Beside each drive sprocket of a tracked wheelchair, a wheel on either side carries the rubber belt round the bend. Design that wheel's body. It turns with the shaft at 140 rpm, and the belt can press on it with 1.3 kN.

The hub is given: a steel insert 28 mm long, hexagonal, 32 mm across flats, with a round neck 31 mm in diameter and 4 mm long at each end. The insert alone takes the shaft's clamping force, so the body mustn't stand out beyond its ends. The body must neither turn nor creep on it. From the insert's mid-plane: the belt's inner face runs at 88 mm radius; its guide horns pass 13.5 mm towards the track's middle; the other side faces outward. Wet, mud and frost are normal. Four go on a chair, 600 a year.

The insert's shape suggests the process: mould the body straight over it. The plastic grips the six flats against turning and closes in over the two necks, so it can't creep sideways. Steel stays bare at both ends to take the clamping.

PP-GF30 takes up no water and so doesn't loosen on the steel. The hub's wall follows the hexagon at about 4 thick, with rounded corners; a round hub would be thick at the flats and thin at the corners, and would shrink unevenly.

The tread has an 88 radius and is 20 wide. It ends 6 inboard of the mid-plane, 7.5 clear of the horns. A sunk web joins it to the hub, with eight ribs in front and eight behind to carry the belt's pressure.

CAD program (CadQuery, mm):

```python
"""Guide wheel."""

import math
import cadquery as cq

GUIDE_R = 88
WHEEL_W = 28
WHEEL_WALL = 4
GUIDE_WHEEL = (GUIDE_R, 20, 64, 31)
INSERT_FLATS, INSERT_D, INSERT_NECK = 32, 31, 4  # hexagonal steel hub of a guide wheel, turned round at both ends


def turned(profile):
    """A piece of revolution about z from its half section: corners (r, z) or (r, z, radius), the first one sharp."""
    points = [cq.Vector(c[0], c[1]) for c in profile]
    section = cq.Workplane("XZ").moveTo(*profile[0])
    for k in range(1, len(profile)):
        p, c = points[k], profile[k]
        if len(c) == 2:
            section = section.lineTo(p.x, p.y)
            continue
        a, b = (points[k - 1] - p).normalized(), (points[(k + 1) % len(points)] - p).normalized()
        half = math.acos(a.dot(b)) / 2
        leg = c[2] / math.tan(half)
        start, end = p + a * leg, p + b * leg
        middle = p + (a + b).normalized() * (c[2] / math.sin(half) - c[2])
        section = section.lineTo(start.x, start.y).threePointArc((middle.x, middle.y), (end.x, end.y))
    return section.close().revolve(360, (0, 0), (0, 1))


def ring(bore, d, length):
    return cq.Workplane("XY").circle(d / 2).circle(bore / 2).extrude(length)


def wheel(r, tread, rim, hub, bore, front_ribs=0):
    """A moulded wheel about z, its show face at +z: rim, sunk web and hub boss, cored and ribbed from behind. bore: the hub tube's section."""
    h, w = WHEEL_W / 2, WHEEL_WALL
    web = h - 9
    body = turned([(r, h - tread), (r - 0.4, h, 3), (rim + 1, h, 1.5), (rim, web, 1.5), (hub + 2, web, 1.5), (hub, h, 2), *bore,
                   (hub - w, h - w, 0.8), (hub + 2 - w, web - w, 2), (rim + w, web - w, 2), (rim + w + 0.8, h - w, 1), (r - w - 0.4, h - w, 1), (r - w + 0.1, h - tread)])
    tube = bore[-1][0] - 2
    # ribs behind the web
    ribs = (
        cq.Workplane("XY")
        .polarArray((tube + r - 2) / 2, 0, 360, 8)
        .rect(r - 2 - tube, 2.6)
        .extrude(h - 3 - max(h - tread, -6), taper=1)
        .rotate((0, 0, 0), (1, 0, 0), 180)
        .translate((0, 0, h - 2))
        .cut(ring(2 * hub - 3, 2 * rim + 5, WHEEL_W).translate((0, 0, web - 2)))
    )
    body = body.union(ribs)
    if front_ribs:
        body = body.union(
            cq.Workplane("XY", origin=(0, 0, web - 1))
            .polarArray(hub + 10, 0, 360, front_ribs)
            .rect(22, 2.6)
            .extrude(5, taper=2)
        )
    return body


def insert_blank():
    """Hexagon bar with a round neck at each end, which locks it in the moulding."""
    h = WHEEL_W / 2
    half = [(0, h), (INSERT_D / 2, h), (INSERT_D / 2, h - INSERT_NECK, 0.4), (INSERT_FLATS, h - INSERT_NECK)]
    return (
        cq.Workplane("XY")
        .polygon(6, INSERT_FLATS / math.cos(math.pi / 6))
        .extrude(h, both=True)
        .intersect(turned([*half, *[(r, -z, *corner) for r, z, *corner in reversed(half)]]))
    )


h, bore, tube = WHEEL_W / 2, INSERT_D / 2, INSERT_FLATS / 2 + 3

# the hub's wall follows the insert
hub_wall = (
    cq.Workplane("XY")
    .polygon(6, INSERT_FLATS / math.cos(math.pi / 6))
    .offset2D(WHEEL_WALL, "arc")
    .extrude(WHEEL_W - 1, taper=1)
    .rotate((0, 0, 0), (1, 0, 0), 180)
    .translate((0, 0, h - 1))
)

result = (
    wheel(*GUIDE_WHEEL, [(bore, h), (bore, -h), (tube, -h), (tube, h - WHEEL_WALL)], 8)
    .union(hub_wall)
    .cut(insert_blank())
)
```
